- Job: a black trim on a toy robot's belly that frames the red window of its infrared receiver and keeps the window in place.
- Datum: the window's axis, on the belly's flat front face.
- Window: 8.4 mm across, domed 5 mm high, with a flange 10.2 mm across and 1 mm thick that lies on the belly.
- Belly: wall 1.7 mm, with two holes of 2.6 mm, 8 mm left and right of the axis. The receiver sits right behind the wall.
- Room: the flat is 26 mm wide up to 7 mm above the axis, where the armour above it steps forward. It narrows to 23 mm at 5.5 mm below and ends in a blunt point 8.5 mm below.
- Loads: none in play, but a child's fingernails will try its edge.
- Indoors; the black must not rub off.
- 60,000 a year.

The plate has to trap a loose window and give fingernails nothing to lift. I mould it in black ABS, so the colour goes right through.

It is a six-sided plate, 24 × 13.5 mm and 2.2 mm thick. Its edges lean in by 15° from upright, which is too steep to make a nail slide off. What keeps a nail out is the cement under the flat back: it must reach the edge all round and leave no gap there.

An 8.5 mm hole lets the dome through. Behind it a recess 10.4 mm across and 1.05 mm deep takes the 1 mm flange. That leaves 0.05 mm of play, so the plate lies down on the belly and not on the window. The 1.15 mm of plastic in front of the flange holds the window in.

Two pegs of 2.4 mm locate the plate in the belly's holes, and cement holds it. They are 1.6 mm long and end inside the 1.7 mm wall, clear of the receiver. The back is flat, so the mould parts there and needs no slide.

The part in CadQuery (millimetres):

```python
"""Belly plate. Y is up; the window's axis stands at X = 0, Y = DOME_Z. Z = 0 is the plate's back, on the belly, and +Z points out of it."""

import cadquery as cq


def flipped(points):
    return [(-p[0], *p[1:]) for p in points]


def both(points):
    """The right half of an outline or a set of corners, completed by its mirror image."""
    return list(points) + [p for p in flipped(points)[::-1] if p[0]]


PEG_D = 2.4  # pegs of the trims
DOME_Z = 170.5
BELLY_PLATE = both([(0, 177), (12, 174.5), (10, 166), (0, 163.5)])
DOME_D = 8.4

plate = (
    cq.Workplane("XY")
    .polyline(BELLY_PLATE)
    .close()
    .extrude(2.2, taper=15)
    .faces("<Z")
    .workplane(origin=(0, DOME_Z, 0))
    .cboreHole(DOME_D + 0.1, DOME_D + 2, 1.05)
)
pegs = cq.Workplane("XY").pushPoints(both([(8, 170.5)])).circle(PEG_D / 2).extrude(-1.6)

result = plate.union(pegs)
```
